A suction pad hangs from a wall-climbing robot on this part, which slides up and down and also leads the pad's air, up to 4 l/min, to a hose port above. Heights are in mm over a flat wall with the pad on it: the pad's hub has its top at 18 and a 6.1 bore, its nut has an M6 thread from 6.5 to 15, and the cap on top starts at 73.5 with an M6 thread 9 deep, whose first 2 mm are opened to 6.2 to clear the end of the rod's thread. A plastic guide with an 8 mm bore and a wiper ring holds the part from 22 to 52.5, and the travel is 4 up and 21 down. The pad can pull with 343 N and drag sideways at the wall with 16 N; everything is wet, and 160 are used a year.

Air must pass through a sliding rod that stays smooth in water, so this is a tube: stainless steel 304, sawn from thick tube, turned, threaded at both ends and ground where it slides.

The sliding part is 7.92 mm thick, which leaves 0.08 mm of play in the guide. It ends in a shoulder at 18, where the pad's hub is clamped, and another at 73.5, where the cap seats. Both ends are M6.

The 3 mm bore passes 4 l/min at about 9 m/s. It leaves some 13 mm² in the thread's section, where 343 N gives 26 MPa. At full reach the wall lies 43 mm below the guide: 16 N × 43 mm bends the sliding part with 0.7 N m, or 14 MPa. The lower thread, about 17 mm above the wall, sees some 30 MPa on top of the pull. Both ends taper off, so that they find their threads, and a small cone below the cap leads the rod into the guide from below.

CAD program (build123d, mm):

```python
"""Stem."""

from build123d import *

def drill(*patterns):
    for h in patterns:
        with Locations(*[Plane(p, z_dir=h.along) for p in h.at]):
            deep = dict(align=(Align.CENTER, Align.CENTER, Align.MIN), mode=Mode.SUBTRACT)
            Cylinder(h.d / 2, h.thread or h.depth, **deep)
            if 0 < h.thread < h.depth:
                Cylinder((h.d - h.pitch) / 2, h.depth, **deep)
            if h.sink:
                Cone(h.sink / 2, h.d / 2, (h.sink - h.d) / 2, **deep)


def turned(*outline, mode=Mode.ADD):
    """A body of revolution about z from (diameter, z) corners."""
    revolve(Plane.XZ * shape(*[(d / 2, z) for d, z in outline]), Axis.Z, mode=mode)


def shape(*outline):
    """A polygon whose corners are (x, y) or (x, y, radius)."""
    with BuildSketch(mode=Mode.PRIVATE) as s:
        Polygon(*[p[:2] for p in outline], align=None)
        for x, y, r in (p for p in outline if len(p) == 3):
            fillet(s.vertices().sort_by_distance((x, y, 0))[0], r)
    return s.sketch


BELLY = 30
SHEET = 2
FLOOR = BELLY + SHEET


def ring_of(outside, inside, *holes):
    """A turned piece from its two profiles, both in rising z."""
    with BuildPart() as p:
        turned(*outside, *reversed(inside or [(0, outside[0][1]), (0, outside[-1][1])]))
        drill(*holes)
    return p.part


SPRING_Z = FLOOR + 1.5
SPRING_FITTED = 43
STEM_D = 7.92
STEM_BORE = 3
PAD_HUB_TOP = 18
NUT_ENDS, STRAINER = (4, 15), (12, 1.5)  # the nut's lower and upper end; diameter and thickness of a strainer disc that lies in the nut, below the rod
NUT_THREAD = NUT_ENDS[0] + STRAINER[1] + 1
CAP_SEAT = SPRING_Z + SPRING_FITTED
CAP_Z = CAP_SEAT - 3
STEM_ENDS = (NUT_THREAD, CAP_Z + 8)
STEM = [(4.8, STEM_ENDS[0]), (6, STEM_ENDS[0] + 0.6), (6, PAD_HUB_TOP), (STEM_D, PAD_HUB_TOP), (STEM_D, CAP_Z - 0.4), (7.2, CAP_Z), (6, CAP_Z), (6, STEM_ENDS[1] - 0.6), (4.8, STEM_ENDS[1])]


def slide_bore(outside, d=8):
    return [(d, outside[0][1]), (d, outside[-1][1])]


result = ring_of(STEM, slide_bore(STEM, STEM_BORE))
```
